Each of our sheet loaders has four bars that carry two suction cups apiece, so 480 a year. Datum is the middle of the cross member from which the bar hangs, on its flat underside, which is 30 wide.

Two spring-loaded pins hold the bar up against that face, at x = ±235. Each has a neck of Ø8 that passes through the bar, with a nut below. When a cup pulls hard the bar sinks by up to 20 mm, and it rocks slightly on the necks.

The cups stand at x = ±335. Each hangs on a threaded guide, M16 x 1.5, clamped by a nut of 24 across flats above the bar and one below. A cup pulls down with up to 350 N on each of 100,000 picks a year, and with 400 N in a rare emergency stop. The shop air is oily, and fitters reach in here to change cups.

The cups hang 100 mm outside the pins, so the bar bends most at the pin holes: 350 N × 100 mm = 35 N m. A section of 40 x 8 mm, less the Ø9 hole, gives 31 × 8² / 6 = 331 mm³ and 106 MPa. An emergency stop makes that 121 MPa, which S235 carries with a factor of 1.9 to yield.

The holes at ±235 are drilled, because a cut edge would be the first place to crack under repeated bending. Ø9 round a Ø8 neck also lets the bar rock. The guides pass through Ø16.5 holes.

The bar is 720 mm long with round ends, 25 mm beyond each cup's centre, which gives the 24 mm nuts a full seat. It is laser-cut, its outline is broken 0.5 mm on both sides, and it is zinc plated.

The model, in CadQuery:

```python
"""Cup bar. z = 0 is its underside; the brief's datum is the middle of its top face, at z = 8."""

import cadquery as cq

CLEAR = {3: 3.4, 4: 4.5, 5: 5.5, 6: 6.6, 8: 9, 10: 11, 12: 13.5, 14: 15.5}  # ISO 273 medium
EDGE_BREAK = 0.5  # on the cut edges that lie open to the hand
CUP_X, CUP_BAR_W, CUP_BAR_T, CUP_BAR_END = 335, 40, 8, 25
POT_X = 235
PIN_NECK = 8
GUIDE_D = 16

result = (
    cq.Workplane("XY")
    .slot2D(2 * (CUP_X + CUP_BAR_END), CUP_BAR_W)
    .extrude(CUP_BAR_T)
    .faces("<Z or >Z")
    .edges()
    .chamfer(EDGE_BREAK)
    .faces(">Z")
    .workplane(origin=(0, 0, 0))
    .pushPoints([(-CUP_X, 0), (CUP_X, 0)])
    .hole(GUIDE_D + 0.5)
    .faces(">Z")
    .workplane(origin=(0, 0, 0))
    .pushPoints([(-POT_X, 0), (POT_X, 0)])
    .hole(CLEAR[PIN_NECK])
)
```
